Each pole of an 800 A switch has a rotor that swings two copper blades, 26 x 4.76 mm, through 60° onto knives 6.35 mm thick with edges bevelled to 4.75; sizes in mm are from the pole's middle and the axis. The knives stand upright in a plane 4 to the right, from radius 32; a pin 5 x 26, centred on that plane, holds the blades, and springs needing 2.2 behind each press them together even when open. Case walls from 29.5 to 32.5 on either side have 44.3 bores, rubber stops reach 12 inward from them between radii 27.5 and 33.5, filling 68° to 172° and 248° to 352° from the rear, and four poles in a row at 65 pitch turn as one against 5.6 N m, driven from the left by a disc, 36.85 to 43.2 from the first pole's middle, with two 9.5 wide slots at radius 16, their end centres 69° apart, which must give 40° of free play; contacts run hot, and 4,000 are needed yearly.

Hot copper sits in this part under constant spring pressure, so it is pressed from BMC, a thermoset that doesn't soften. The mould parts through the axis, with a slide at each end.

Two slots, 7.1 mm wide, hold blade and spring. The web between them is 6 mm thick and keeps the open blades apart; without it the springs would close them, and the bevelled knives couldn't enter.

A 54 mm drum fits between the walls, and 44 mm journals run in their bores. Two lugs reach radius 31.5 mm, which overlaps the stops by 4 mm and stays inside the knives.

On the left are two curved pegs, 9 mm wide and 10 mm long; on the right are pockets for the neighbour's pegs. So all rotors are equal, and the row needs no shaft. The first rotor's pegs each carry 5.6 / (2 x 0.016) = 175 N of contact friction. The pin's seat is reamed afterwards. Ends and sides are cored out.

The part in CadQuery (millimetres):

```python
"""Rotor."""

import math

import cadquery as cq

PLATE_3_16 = 4.76
DRAFT = 0.5
POLE_PITCH = 65
SHELL_WALL = 3
SHELL_FLOOR = POLE_PITCH / 2 - SHELL_WALL
DRUM_D, DRUM_EDGE, JOURNAL_D, PEG_D, PEG_R, PEG_L, STOP_ANGLE = 54, 0.5, 44, 9, 16, 10, 8
ROTOR_HALF = POLE_PITCH / 2 - 0.1
DRUM_HALF = SHELL_FLOOR - 0.25
PEG_SPAN = 30
LUG_R = 31.5
BLADE_X = 4
BLADE_W = 26
BLADE_GAP = 6.3
BLADE_PIN_SEAT = 5
BLADE_PIN_L = 26
LEAF_H = 2.2


def on_circle(r, angle, about=(0, 0)):
    return about[0] + r * math.cos(math.radians(angle)), about[1] + r * math.sin(math.radians(angle))


def across(x):
    """A workplane across the rotor's axis, drawn in y, z."""
    return cq.Workplane("YZ", origin=(x, 0, 0))


def level(z):
    """A workplane along the rotor's axis, drawn in x, y."""
    return cq.Workplane("XY", origin=(0, 0, z))


def arc_slot(plane, r, start, end, w):
    middle = (start + end) / 2
    return (
        plane.moveTo(*on_circle(r + w / 2, start))
        .threePointArc(on_circle(r + w / 2, middle), on_circle(r + w / 2, end))
        .threePointArc(on_circle(w / 2, end + 90, on_circle(r, end)), on_circle(r - w / 2, end))
        .threePointArc(on_circle(r - w / 2, middle), on_circle(r - w / 2, start))
        .threePointArc(on_circle(w / 2, start - 90, on_circle(r, start)), on_circle(r + w / 2, start))
        .close()
    )


def pegs(width, x, length):
    """Two curved pegs, or the slots for them."""
    first, second = (
        arc_slot(across(x), PEG_R, turn - PEG_SPAN / 2, turn + PEG_SPAN / 2, width).extrude(length, taper=DRAFT)
        for turn in (90, 270)
    )
    return first.union(second)


def make_rotor():
    """Drawn closed, with the blades' slots along z. Its pegs go into the neighbour on its left."""
    half, drum, room = ROTOR_HALF, DRUM_HALF, BLADE_GAP / 2 + PLATE_3_16 + LEAF_H
    core = cq.Sketch().rect(32, 16).vertices().fillet(6)
    lug = (
        across(-drum)
        .polyline([
            on_circle(DRUM_D / 2 - 2, -STOP_ANGLE),
            on_circle(LUG_R, -STOP_ANGLE),
            (LUG_R, 0),
            on_circle(LUG_R, STOP_ANGLE),
            on_circle(DRUM_D / 2 - 2, STOP_ANGLE),
        ])
        .close()
        .extrude(2 * drum)
    )

    part = (
        across(-drum)
        .circle(DRUM_D / 2)
        .extrude(2 * drum)
        .union(lug)
        .union(lug.rotate((0, 0, 0), (1, 0, 0), 180))
        .faces("|X")
        .edges()
        .chamfer(DRUM_EDGE)  # clears the roots of the stops
    )
    for s in (-1, 1):
        part = part.union(across(s * drum).circle(JOURNAL_D / 2).extrude(s * (half - drum), taper=DRAFT))
    part = part.union(pegs(PEG_D, -half, -PEG_L)).faces("<X").edges().chamfer(0.6)
    part = part.cut(pegs(PEG_D + 0.2, half, -PEG_L - 0.5))
    part = part.cut(across(half).placeSketch(core).extrude(BLADE_X + BLADE_PIN_L / 2 - half, taper=1))
    part = part.cut(across(-half).placeSketch(core).extrude(BLADE_X - BLADE_PIN_L / 2 - 5 + half, taper=1))

    # the slots are narrowest at z = 0
    flare = 2 * DRUM_D * math.tan(math.radians(DRAFT))
    slot_places = [(BLADE_X + s * (3 + room) / 2, 0) for s in (-1, 1)]
    for s in (-1, 1):  # the web between the slots keeps the open blades 6 apart
        part = part.cut(
            level(s * DRUM_D)
            .pushPoints(slot_places)
            .rect(room - 3 + flare, BLADE_W + 0.3 + flare)
            .extrude(-s * DRUM_D, taper=DRAFT)
        )
        part = part.cut(
            level(s * DRUM_D / 2)
            .pushPoints([(7 * k, -s * 21.5) for k in range(-2, 3)])
            .rect(4.5, 3.5)
            .extrude(s * (6 - DRUM_D / 2), taper=DRAFT)
        )
        part = part.cut(
            level(s * DRUM_D / 2)
            .center(BLADE_X, -s * 16.4)
            .rect(8, 2.2)
            .extrude(s * (16 - DRUM_D / 2), taper=DRAFT)
        )

    floor, r = BLADE_X - BLADE_PIN_L / 2 - 1, BLADE_PIN_SEAT / 2
    pin_seat = (
        cq.Workplane("XY")
        .polyline([(floor - 0.6 * r, 0), (floor, r), (half, r), (half, 0)])
        .close()
        .revolve(360, (0, 0, 0), (1, 0, 0))
    )
    return part.cut(pin_seat)


result = make_rotor()
```
